Seal the lid of a printed plastic electronics box against rain and hose spray (IP65). The lid is opened now and then for service, and the seal must stay in it. 60 a year.

The lid has a groove, 5 mm wide and 5.5 mm deep from its rim. The groove runs round the 120 × 124 mm outline, 1 mm in from the outside, and steps inward at each corner to pass inside the lid screws. A tongue on the box, 4.2 mm wide, enters the groove by 2.1 mm when the rims meet. The printed rims can be out by 0.5 mm either way.

Four M3 screws, 104 × 108 mm apart, close the lid. It stays flat only if the seal pushes back with no more than about 25 N per screw.

The rims vary by 0.5 mm, so the seal must give way by far more than that at little force. Solid rubber would be too stiff: four screws give 100 N over about 1,830 mm² of tongue, only 0.055 MPa. Soft closed-cell EPDM sponge yields by a third at about that pressure, stands weather and doesn't soak.

The gasket is 5 mm thick and lies 0.5 mm below the lid's rim, protected when the lid is off. The tongue presses it in by 2.1 − 0.5 = 1.6 mm, or 32%. With the rims out by 0.5 mm that becomes 22 to 42%: still tight at one end, not crushed at the other.

It is one closed band, 5 mm wide, that follows the groove with its inward steps. The screws stay outside the seal, so their holes need no sealing.

Laser cutting from self-adhesive sheet makes the ring without a joint, where a strip would leak first, and without a die. The adhesive holds it in the groove.

CAD program (CadQuery, mm):

```python
"""Lid gasket. Soft closed-cell EPDM sponge. The box's tongue presses it in by a third when the lid seats, with 25 N a screw, under which the lid stays flat"""

import cadquery as cq

SIDES = (1, -1)
BOX = (120, 124, 42)
BOX_R = 8
LID_WALL = 7.2
BOX_CORNER = 2.6
GASKET = (1, 6)
GASKET_T = 5
LID_HOLES = [(a * (BOX[0] / 2 - BOX_R), b * (BOX[1] / 2 - BOX_R)) for a in SIDES for b in SIDES]


def box_plan(inset, height):
    """The outline at an inset from the outside; it passes inside the corner screws."""
    (x, y), bite, r = LID_HOLES[0], BOX_CORNER + inset, LID_WALL + 0.5 - inset
    across = cq.Workplane("XY").rect(BOX[0] - 2 * inset, 2 * (y - bite)).extrude(height)
    along = cq.Workplane("XY").rect(2 * (x - bite), BOX[1] - 2 * inset).extrude(height)
    return (
        across.union(along)
        .edges("|Z exc (<X or >X or <Y or >Y)")
        .fillet(bite)
        .edges("|Z and (<X or >X or <Y or >Y)")
        .fillet(r)
    )


def box_band(insets, height):
    return box_plan(insets[0], height).cut(box_plan(insets[1], height))


gasket = box_band(GASKET, GASKET_T)

result = gasket
```
